- A liquid tank in a mobile robot must be held down on the deck, yet come out forward for service.
- Datum: robot axis and deck top; x forward.
- Tank: 350 mm across, upright on the axis. Its lid is 224 mm across, with its top at z = 268.
- The tank stands in a loose tray of 179 mm radius and 16 mm height.
- Free strip for the strap, over the lid and down to the deck: x = 92 to 120.
- A 6 mm foam pad goes between strap and lid, and works at 4 mm.
- Everything leaves through a front opening 360 mm wide.
- Load: 18 kg of tank and liquid in the hardest stop, 2.9 m/s², so about 50 N forward.
- Drips of disinfectant; removed at every tank change.
- 200 a year.

The strap bridges the tank from deck to deck, so one simple piece holds it down. It is stainless 304 strip, 24 × 2 mm, because disinfectant will drip on it. Laser cutting and four bends make the hat shape without special tools.

The underside of the bridge is 272 mm above the deck, 4 mm over the lid, which squeezes the pad by 2 mm and takes up the tank's scatter in height.

The legs stand 316 mm apart inside. That clears the tank by 10 mm and the tray by nearly 6 mm in this strip. If the tank slides forward, the legs catch its round side after about 19 mm. Each leg then takes 25 × 158/75 = 53 N outward. Tied at the top by the bridge, it bends by 3/16 × 53 × 272 = 2,700 N mm, or 169 MPa. The forward 25 N, 128 mm up, adds at most 3,200/192 = 17 MPa. Together that is 186, under the 205 at which 304 yields.

The feet turn outward and end 358 mm apart, so the strap still passes the opening. Each has one 5.5 mm hole for an M5 screw, reached from above.

CAD program (CadQuery, mm):

```python
"""Tank strap. Its origin lies on the deck's top, 106 mm ahead of the robot's axis, in the middle of the strap's width."""

import cadquery as cq

SIDES = (1, -1)  # left, right


def pair(x, dy, y=0):
    return [(x, y + j * dy) for j in SIDES]


CLEAR = {2.9: 3.2, 3: 3.4, 4: 4.5, 4.2: 4.5, 5: 5.5, 6: 6.6, 10: 10.5}
BRACKET_T = 2  # steel brackets
SKIN = 0.06  # room on the free side of a formed wall, which comes out a little full
TOP_T = 6
DECK_Z = 256
DECK_TOP = DECK_Z + TOP_T
TRAY_WALL = 2
TANK_H = 252
TANK_STEP = 6
TANK_Z = DECK_TOP + SKIN + TRAY_WALL
TANK_SHOULDER = TANK_Z + TANK_H
TANK_TOP = TANK_SHOULDER + TANK_STEP
LID_T = 6
LID_WASHER_T = 1
RIVET_HEAD_T = 1
LID_Z = TANK_TOP + RIVET_HEAD_T + LID_WASHER_T  # the lid is clamped on these, with its gasket squeezed by a third
LID_TOP = LID_Z + LID_T
STRAP_W = 24
STRAP_IN = 158
STRAP_OUT = 179
STRAP_HOLE_Y = 171
STRAP_GAP = 4


def hat(inside, outside, rise, t, width):
    """Flanges from 0 to t, and the same sheet rise higher between the legs, bent with an inside radius of t."""
    return (
        cq.Workplane("YZ")
        .moveTo(0, rise)
        .lineTo(inside - t, rise)
        .tangentArcPoint((t, -t))
        .lineTo(inside, 2 * t)
        .tangentArcPoint((2 * t, -2 * t))
        .lineTo(outside, 0)
        .lineTo(outside, t)
        .lineTo(inside + 2 * t, t)
        .tangentArcPoint((-t, t))
        .lineTo(inside + t, rise - t)
        .tangentArcPoint((-2 * t, 2 * t))
        .lineTo(0, rise + t)
        .close()
        .extrude(width / 2, both=True)
        .mirror("XZ", union=True)
    )


strap = (
    hat(STRAP_IN, STRAP_OUT, LID_TOP + STRAP_GAP - DECK_TOP, BRACKET_T, STRAP_W)
    .copyWorkplane(cq.Workplane("XY", origin=(0, 0, BRACKET_T)))
    .pushPoints(pair(0, STRAP_HOLE_Y))
    .hole(CLEAR[5])
)

result = strap
```
